- Closes the root of an aluminium forearm tube and gives a screw something to pull on, so that the tube is drawn into a wooden hub.
- Datum: elbow axis, with distances along the tube.
- The socket in the hub is 8.6 mm wide, its floor at 7 mm. The plug must rest on that floor.
- The tube is 8.5 mm outside and starts at 8.5 mm. It is tapped M7.5 × 0.5 to a depth of 9.5 mm.
- An M4 screw comes through the floor on the tube's centreline and ends at 15.2 mm.
- A sliding piston comes back to 21 mm. Nothing may touch it.
- The plug is taken out for service with an ordinary screwdriver.
- It passes the screw's pull to the tube, which carries up to 0.32 N m at the elbow.
- Indoors, with silicone grease near. 10 a year.

A fine thread in thin aluminium that has to come undone again calls for brass: it cuts cleanly and doesn't gall in the tube as stainless might. The plug is turned, both threads in one chucking so that they are concentric.

A flange 8.5 mm across and 1.5 mm thick fills the space between socket floor and tube. The screw pulls it flat on the floor, which squares the tube in its loose socket.

Behind the flange, a relief of 6.7 mm diameter and 1.1 mm width lets the tube seat on the flange before the thread runs out. The plug is 10 mm long and ends at 17 mm, 4 mm short of the piston. The M4 thread runs right through, and the screw reaches 8.2 mm into the plug.

A slot 1.2 mm wide and 0.9 mm deep across the flange takes the screwdriver.

The model, in build123d:

```python
"""Tube plug. Screwed into the tube's root; the draw screw pulls its flange onto the floor of the hub's socket.

z = 0 is the flange's face on that floor, 7 mm from the elbow axis; z runs into the tube.
"""

from build123d import *

LEAD_IN = 0.5
M4 = 4
M7_5 = 7.5
TUBE_D = 8.5
PLUG_L, PLUG_FLANGE = 10, 1.5
PLUG_RELIEF_D, PLUG_RELIEF_W = 6.7, 1.1
DRIVER_W, DRIVER_H = 1.2, 0.9                    # the plug's screwdriver slot
BREAK = 0.3
UP = (Align.CENTER, Align.CENTER, Align.MIN)


def half_section(points):
    """The section of a turned piece, from (radius, z) corners."""
    with BuildSketch(Plane.XZ) as section:
        with BuildLine():
            Polyline(*points, close=True)
        make_face()
    return section.sketch


def bore_section(d, z0, z1, lead=LEAD_IN):
    """The section of a through bore with a lead-in at both mouths."""
    r = d / 2
    return half_section([(0, z0), (r + lead, z0), (r, z0 + lead), (r, z1 - lead), (r + lead, z1), (0, z1)])


relief = PLUG_FLANGE + PLUG_RELIEF_W
with BuildPart() as plug:
    revolve(half_section([(0, 0), (TUBE_D / 2 - BREAK, 0), (TUBE_D / 2, BREAK), (TUBE_D / 2, PLUG_FLANGE), (PLUG_RELIEF_D / 2, PLUG_FLANGE),
                          (PLUG_RELIEF_D / 2, relief), (M7_5 / 2, relief), (M7_5 / 2, PLUG_L - BREAK), (M7_5 / 2 - BREAK, PLUG_L),
                          (0, PLUG_L)]), Axis.Z)
    revolve(bore_section(M4, 0, PLUG_L, BREAK), Axis.Z, mode=Mode.SUBTRACT)
    Box(2 * TUBE_D, DRIVER_W, DRIVER_H, align=UP, mode=Mode.SUBTRACT)

result = plug.part
```
